This part closes the rear of a rotary table's housing and carries the rear spindle bearing. A disc clamp is built onto its back. Distances are from the housing's rear face; places across are from the spindle's axis.

- Housing: bore 470, 40 deep, with oil inside. M16 threads at (±272, ±267), (±90, ±267) and (±272, ±115).
- Bearing 32940, 200 × 280 × 51: its outer ring is pushed forward and ends 28 in front of the face.
- Grease arrives from above through the bore's wall, 13 in front of the face, and must reach the bearing's rear side.
- Grease-retaining ring in front: four M6 on a 312 circle, first at 45 degrees.
- Clamp, starting 45 behind the face: a reaction ring centred on a 280 bore, which its pilot enters by 6, and sealed on this part's back by an O-ring 325 × 5, with twelve M10 on a 384 circle, first at 15 degrees; a cylinder on four M16 at (±205, ±185).
- Clamp torque up to 6.2 kN m; about 41 kN pulls on the cylinder's screws.
- Radial bearing load 15 kN.

One per machine, 12 machines a year.

Everything here must share one axis, so I let one bore do two jobs. The 280 mm seat runs from the back to a 258 mm shoulder; the bearing sits at its front end and the reaction ring's pilot enters its rear. Seat and outer spigot are ground in one holding.

The piece is flame-cut from 90 mm S355 plate and turned: a plate 590 × 596 × 45 mm with a 470 mm spigot 40 mm long. The spigot carries a 5 mm O-ring that keeps the gear oil in. The plate reaches just past its outer screws.

The twelve M10 screws, at about 28 kN each with 0.12 friction on a 192 mm radius, hold 12 × 28 × 0.12 × 0.192 = 7.7 kN m against 6.2. The cylinder's pull is about 10 kN per M16. Those threads are 28 mm deep, so they stay blind in 45 mm.

Grease enters an 8 mm hole in the spigot, turns rearward in a 5 mm one, and reaches the bearing through a milled slot. Two M12 threads on top take lifting eyes.

The part in build123d (millimetres):

```python
"""Bearing carrier. Its back is z = 0, the housing's rear face z = 45; z points forward along the spindle's axis, y up."""

from math import cos, radians, sin
from build123d import *

LENGTH = 525  # of the housing, from its front face at x = 0 rearward; names that end in _X are places along that x
EDGE_BREAK = 0.5
END_T = 40
GREASE_X = -512
GREASE_D = 5
GREASE_FEED_D = 8
REAR_BEARING = (200, 280, 51, 39)  # ISO 355 32940
REAR_CUP_X = -497
RETAINER_BOLTS = (312, 4, 45)
FIT = 0.04
TIGHT = 0.015
CARRIER_W, CARRIER_H, CARRIER_T = 590, 596, 45
CARRIER_X = -LENGTH - CARRIER_T
CARRIER_PILOT = 470  # the housing's bore, which the spigot enters
CARRIER_BOLTS = [(a * y, b * z) for y, z in ((272, 267), (90, 267), (272, 115)) for a in (-1, 1) for b in (-1, 1)]
CYLINDER_BOLTS = [(a * 205, b * 185) for a in (-1, 1) for b in (-1, 1)]
REACTION_BOLTS = (384, 12, 15)
G18, G14, G38, G12, G34 = 9.73, 13.16, 16.66, 20.96, 26.44  # ISO 228
PITCH = {3: 0.5, 4: 0.7, 5: 0.8, 6: 1, 8: 1.25, 10: 1.5, 12: 1.75, 16: 2, 20: 2.5, 24: 3, 30: 3.5, G18: 0.907, G14: 1.337, G38: 1.337, G12: 1.814, G34: 1.814}
CLEAR = {3: 3.6, 5: 5.5, 6: 6.6, 8: 9, 10: 11, 12: 13, 16: 17.5, 20: 22}
CORD = 5
THREAD_L = {3: 7, 5: 11, 6: 13, 8: 17, 10: 20, 12: 24, 16: 28, 24: 38}  # usual depth of blind threads; from M12 on they take the shank of a DIN 580 eye
PX = (1, 0, 0)
PY = (0, 1, 0)
NY = (0, -1, 0)
UP = (0, 0, 1)
DOWN = (0, 0, -1)
STANDING = (Align.CENTER, Align.CENTER, Align.MIN)
CUT = Mode.SUBTRACT


def place(origin, z_dir=UP, x_dir=None):
    return Location(Plane(origin=origin, x_dir=x_dir or (PY if abs(z_dir[0]) > 0.9 else PX), z_dir=z_dir))


def circle(d, count, first=0):
    return [(d / 2 * cos(radians(first + 360 * k / count)), d / 2 * sin(radians(first + 360 * k / count))) for k in range(count)]


def level(points, z):
    return [(a, b, z) for a, b in points]


def outline_on(plane, corners):
    """A polygon; a third number rounds that corner."""
    with BuildSketch(plane, mode=Mode.PRIVATE) as outline:
        Polygon(*[c[:2] for c in corners], align=None)
        for c in corners:
            if len(c) > 2:
                fillet(outline.vertices().sort_by_distance((*c[:2], 0))[0], c[2])
    return outline.sketch


def turned(*profile, mode=Mode.ADD):
    """Revolves (diameter, z) corners about z."""
    revolve(outline_on(Plane.XZ, [(d / 2, *rest) for d, *rest in profile]), Axis.Z, mode=mode)


def slab(corners, start, end, plane=Plane.XY, mode=Mode.ADD):
    """Extrudes an outline between two heights over a plane."""
    extrude(outline_on(plane.offset(start), corners), end - start, dir=plane.z_dir, mode=mode)


def rod(points, along, d, length, mode=Mode.ADD):
    with Locations(*[place(p, along) for p in points]):
        Cylinder(d / 2, length, align=STANDING, mode=mode)


def drill(points, along, d, depth):
    rod(points, along, d, depth, CUT)


def tap(points, along, d, depth):
    """Blind threads, drilled two pitches deeper."""
    drill(points, along, d, depth)
    drill(points, along, round(d - PITCH[d], 1), depth + 2 * PITCH[d])


def countersink(points, along, d):
    """Breaks the mouths of holes of that size."""
    with Locations(*[place(p, along) for p in points]):
        Cone(d / 2 + EDGE_BREAK, d / 2 - EDGE_BREAK, 2 * EDGE_BREAK, align=STANDING, mode=CUT)


def open_thread(points, along, d):
    """Threads that stay empty are countersunk."""
    tap(points, along, d, THREAD_L[d])
    countersink(points, along, d)


def break_edges(piece, size=EDGE_BREAK):
    """Chamfers a plate all round, on both faces."""
    levels = piece.edges().group_by(Axis.Z)
    chamfer(levels[0] + levels[-1], size)


def slot(frame, length, width, depth, mode=CUT):
    """A round-ended slot along the frame's x, sunk along its z."""
    with BuildSketch(Plane(frame)) as outline:
        SlotOverall(length, width)
    extrude(outline.sketch, depth, mode=mode)


def groove_section(face_d, z, cord, inside=False):
    """Groove for an O-ring that is squeezed by a fifth."""
    floor, mouth = (face_d + 1.6 * cord, face_d - 1) if inside else (face_d - 1.6 * cord, face_d + 1)
    return [(floor, z - 0.64 * cord), (mouth, z - 0.64 * cord), (mouth, z + 0.64 * cord), (floor, z + 0.64 * cord)]


def grooved(section, *grooves):
    turned(*section)
    for groove in grooves:
        turned(*groove, mode=CUT)


def rounded(width, height, r):
    return [(a * width / 2, b * height / 2, r) for a, b in ((-1, -1), (1, -1), (1, 1), (-1, 1))]


REAR_CUP_SEAT = REAR_BEARING[1] - 4 * TIGHT
CARRIER_RING_X, CARRIER_R = -LENGTH + 28, 12
CARRIER_GROOVE = groove_section(CARRIER_PILOT, CARRIER_RING_X - CARRIER_X, CORD)
CARRIER_FIT, CARRIER_DEEP, CARRIER_CUP, CARRIER_SHOULDER = CARRIER_PILOT - 2 * FIT, CARRIER_T + END_T, REAR_CUP_X - CARRIER_X, REAR_BEARING[1] - 22
CARRIER_GREASE_R, CARRIER_GREASE_Z, GREASE_SLOT = REAR_BEARING[1] / 2 + 10, GREASE_X - CARRIER_X, (22, 8, 9)
CARRIER_EYES = [(y, CARRIER_H / 2, 16) for y in (-245, 245)]
CARRIER_SPIGOT = [(CARRIER_FIT, CARRIER_T), (CARRIER_FIT, CARRIER_DEEP - 2), (CARRIER_FIT - 2, CARRIER_DEEP)]
CARRIER_BORE = [(CARRIER_SHOULDER, CARRIER_DEEP), (CARRIER_SHOULDER, CARRIER_CUP), (REAR_CUP_SEAT, CARRIER_CUP), (REAR_CUP_SEAT, 1), (REAR_CUP_SEAT + 1, 0)]

with BuildPart() as piece:
    slab(rounded(CARRIER_W, CARRIER_H, CARRIER_R), 0, CARRIER_T)
    break_edges(piece)
    grooved([(0, CARRIER_T), *CARRIER_SPIGOT, (0, CARRIER_DEEP)], CARRIER_GROOVE)
    turned((0, CARRIER_DEEP), *CARRIER_BORE, (0, 0), mode=CUT)
    drill(level(CARRIER_BOLTS, 0), UP, CLEAR[16], CARRIER_T)
    tap(level(CYLINDER_BOLTS, 0), UP, 16, THREAD_L[16])
    tap(level(circle(*REACTION_BOLTS), 0), UP, 10, THREAD_L[10])
    tap(level(circle(*RETAINER_BOLTS), CARRIER_DEEP), DOWN, 6, THREAD_L[6])
    drill([(0, CARRIER_PILOT / 2, CARRIER_GREASE_Z)], NY, GREASE_FEED_D, CARRIER_PILOT / 2 - CARRIER_GREASE_R + GREASE_D)  # grease way to the rear bearing
    drill([(0, CARRIER_GREASE_R, 0)], UP, GREASE_D, CARRIER_GREASE_Z + GREASE_D)
    slot(place((0, CARRIER_GREASE_R - (GREASE_SLOT[0] - GREASE_SLOT[1]) / 2, 0), UP, PY), *GREASE_SLOT)
    open_thread(CARRIER_EYES, NY, 12)  # lifting eyes

result = piece.part
```
